Inside a robot's largest joints, one part closes the gear and carries the motor. Heights count from the gear's rim face, toward the motor.

- Gear: Ø144 pilot bore, 3.4 deep; twelve M6 on a 158 mm circle pass through from the housing. Three M3 and a Ø4.5 hole for a sensor lead share that circle.
- The housing's ledge bears at +8, with a Ø170 bore below it and a Ø144 opening above.
- Shaft bearing: 58 mm outside, from −10 to −3, with a 1 mm spring behind it. A 45 × 55 × 4 seal ends at +8.
- Stator: Ø100, from +18 to +74, windings 8 mm longer at each end.
- Brake and board posts: six M4 on a 108 mm circle at +85. A heat conductor has two M3 there. The motor's leads leave sideways.
- Bearing and gear must be concentric within hundredths.
- Gear torque up to 738 N m passes through the screwed joint, and up to 1010 N m when the brake stops the moving arm in a power failure.
- 2,000 a year.

One piece does both jobs, because each extra joint would cost concentricity. It is a flange with a hub on the gear's side and a sleeve on the motor's. A356, gravity die cast and heat treated, brings it near its form and conducts heat from stator and electronics to the housing. It is then turned all over.

The bearing seat and the Ø144 pilot are turned in one chucking, with 0.005 mm radial play at the pilot. The Ø170 flange is looser, so it doesn't fight the pilot. It is 8 mm thick and clamped between ledge and gear.

The sleeve is Ø116 outside and slips through the Ø144 opening. Its 8 mm wall leaves 2 mm on each side of the M4 threads in its end. The stator is bonded into the bore, against a step at +18. The floor lies 10 mm lower, which clears the windings. A 10 mm slot in the sleeve's end lets the motor's leads out.

The part in CadQuery (millimetres):

```python
"""Shoulder motor carrier. The gear's end plate, with the rear bearing in its hub and the stator in its sleeve.
The gear's rim face, from which the brief counts heights, lies at z = 71 here; z runs toward the motor."""

from math import cos, hypot, radians, sin
import cadquery as cq

PITCH = {2: 0.4, 3: 0.5, 4: 0.7, 5: 0.8, 6: 1, 8: 1.25, 10: 1.5, 12: 1.75}
CLEAR = {2: 2.4, 3: 3.4, 4: 4.5, 5: 5.5, 6: 6.6, 8: 9, 10: 11, 12: 13.5}
LEAD_IN, BREAK = 0.5, 0.3
EASY = 0.06
BOND = 0.03
CENTRED, GEAR_PLAY = 0.01, 0.005  # on the radius: the play of the rotor's bearings in their seats, and of the two pilots in the gear
shaft, bearing_r, seal, stator, winding = 22.5, 29, 27.5, 50, 8
sleeve, post_r, post, post_tap = 58, 54, 4, 9
BEARING_W = 7
SPRING_H = 1
SHAFT_SEAL_W = 4
SPIGOT_H = 2
LEAD_HOLE = 4.5
LEAD_SLOT = 10
POST_ANGLES, UNIT_SCREW_ANGLES, BRAKE_SCREW_ANGLES = (60, 180, 300), (0, 90, 270), (90, 210, 330)
READER_ANGLE = 180
MOTOR_ANGLE = 255
BRAKE_HOLES = 12

gear_r, bolt_r, bolt, bolts = 85, 79, 6, 12
flange_h, spline_h, race_h, rim_t, plate_t, stack = 20, 17, 29, 4, 8, 56

race_z = flange_h + spline_h
rim_z = race_z + race_h + 1
gear_z = rim_z + rim_t
ledge_z = gear_z + plate_t
rear_z = gear_z - SPIGOT_H - SPRING_H - BEARING_W
stack_z = ledge_z + 2 + winding
brake_z = stack_z + stack + winding + 3
rim_r = bolt_r - bolt - 1
under = gear_z - SPIGOT_H


def polar(r, angle):
    return r * cos(radians(angle)), r * sin(radians(angle))


def rims(body, *places):
    """The round edges of the given (radius, z)."""
    return body.edges("%CIRCLE").filter(
        lambda e: any(hypot(e.radius() - r, e.Center().z - z) < 1e-3 for r, z in places))


carrier = (
    cq.Workplane("XZ")
    .polyline([
        (bearing_r + CENTRED, rear_z), (bearing_r + 4, rear_z), (bearing_r + 4, under),
        (rim_r - GEAR_PLAY, under), (rim_r - GEAR_PLAY, gear_z),
        (gear_r - EASY, gear_z), (gear_r - EASY, ledge_z),
        (sleeve, ledge_z), (sleeve, brake_z), (stator + BOND, brake_z),
        (stator + BOND, stack_z), (stator - 1.5, stack_z), (stator - 1.5, ledge_z),
        (seal, ledge_z), (seal, ledge_z - SHAFT_SEAL_W),
        (shaft + 2, ledge_z - SHAFT_SEAL_W), (shaft + 2, under), (bearing_r + CENTRED, under),
    ])
    .close()
    .revolve(360, (0, 0, 0), (0, 1, 0))
)
carrier = rims(carrier, (stator - 1.5, ledge_z)).fillet(1)
carrier = rims(carrier, (bearing_r + CENTRED, rear_z), (bearing_r + 4, rear_z),
               (gear_r - EASY, ledge_z), (stator + BOND, brake_z)).chamfer(LEAD_IN)
carrier = rims(carrier, (rim_r - GEAR_PLAY, under), (gear_r - EASY, gear_z),
               (sleeve, brake_z), (seal, ledge_z)).chamfer(BREAK)

plate = cq.Workplane("XY", origin=(0, 0, gear_z))
unit_screws = [polar(bolt_r, angle) for angle in UNIT_SCREW_ANGLES]
carrier = (
    carrier
    .cut(plate.polarArray(bolt_r, 180 / bolts, 360, bolts).circle(CLEAR[bolt] / 2).extrude(plate_t))
    .cut(plate.pushPoints(unit_screws).circle(CLEAR[3] / 2).extrude(plate_t))
    .cut(plate.pushPoints([polar(bolt_r, READER_ANGLE)]).circle(LEAD_HOLE / 2).extrude(plate_t))
)

end = cq.Workplane("XY", origin=(0, 0, brake_z))
posts = [polar(post_r, angle) for angle in POST_ANGLES + BRAKE_SCREW_ANGLES]
bridge_screws = [polar(post_r, MOTOR_ANGLE + way * 180 / BRAKE_HOLES) for way in (-1, 1)]
carrier = (
    carrier
    .cut(end.pushPoints(posts).circle(post / 2).extrude(-post_tap))
    .cut(end.pushPoints(posts).circle((post - PITCH[post]) / 2).extrude(-post_tap - 0.7 * post))
    .cut(end.pushPoints(bridge_screws).circle(3 / 2).extrude(-6))
    .cut(end.pushPoints(bridge_screws).circle((3 - PITCH[3]) / 2).extrude(-8.1))
    .cut(end.transformed(rotate=(0, 0, MOTOR_ANGLE)).center(post_r, 0).rect(20, LEAD_SLOT).extrude(-(winding + 3)))
)

result = carrier
```
